Liquid must reach a hand pump from the bottom of its 1 L bottle. The part that carries it hangs from the pump's suction valve.

- Upper end: pushes by hand, with 40 N at most, over a spigot 8 mm long that points down from a flat face. The spigot's stem is 4.02 mm and its barb 4.4 mm across.
- The bottle's floor lies 234 mm below that flat face, and its neck is 30 mm wide.
- The floor must never shut the lower end, even if the part touches it.
- Flow: 10 mL in about two seconds, by suction.
- Stands in acids, bleach or ethanol at up to 40 °C; steam at 121 °C when empty.
- 20,000 pieces a year.

A length of stock tube does the whole job, so there is nothing to mould. FEP resists the reagents and the steam, and is soft enough to go over a barb by hand.

The bore is 4 mm. The 4.4 mm barb stretches it by a tenth, which grips and seals. At 5 mL/s through 12.6 mm² the liquid moves at 0.4 m/s, so the suction loss is small. A 1 mm wall makes the outside 6 mm.

The lower end is sawn at 30° to square. Should it touch the floor, only the point does, and the rest stays open. The tube measures 230 mm on its axis and 231.7 mm to the point, which hangs 2.3 mm above the floor. The slant has a price: air enters once the level falls to about 5 mm.

CAD program (CadQuery, mm):

```python
"""Filling tube. Hangs from z = 0; the slant keeps the bottle's floor from shutting it."""

from math import radians, tan
import cadquery as cq

TUBE_D = 6
TUBE_BORE = 4
FILL_L = 230
FILL_SLANT = 30

rise = TUBE_D * tan(radians(FILL_SLANT))

# everything below the slanted end
below = (
    cq.Workplane("XZ")
    .polyline([
        (-TUBE_D, -FILL_L - rise),
        (TUBE_D, -FILL_L + rise),
        (TUBE_D, -FILL_L - 2 * TUBE_D),
        (-TUBE_D, -FILL_L - 2 * TUBE_D),
    ])
    .close()
    .extrude(TUBE_D, both=True)
)

tube = (
    cq.Workplane("XY")
    .circle(TUBE_D / 2)
    .circle(TUBE_BORE / 2)
    .extrude(-(FILL_L + TUBE_D))
    .cut(below)
)

result = tube
```
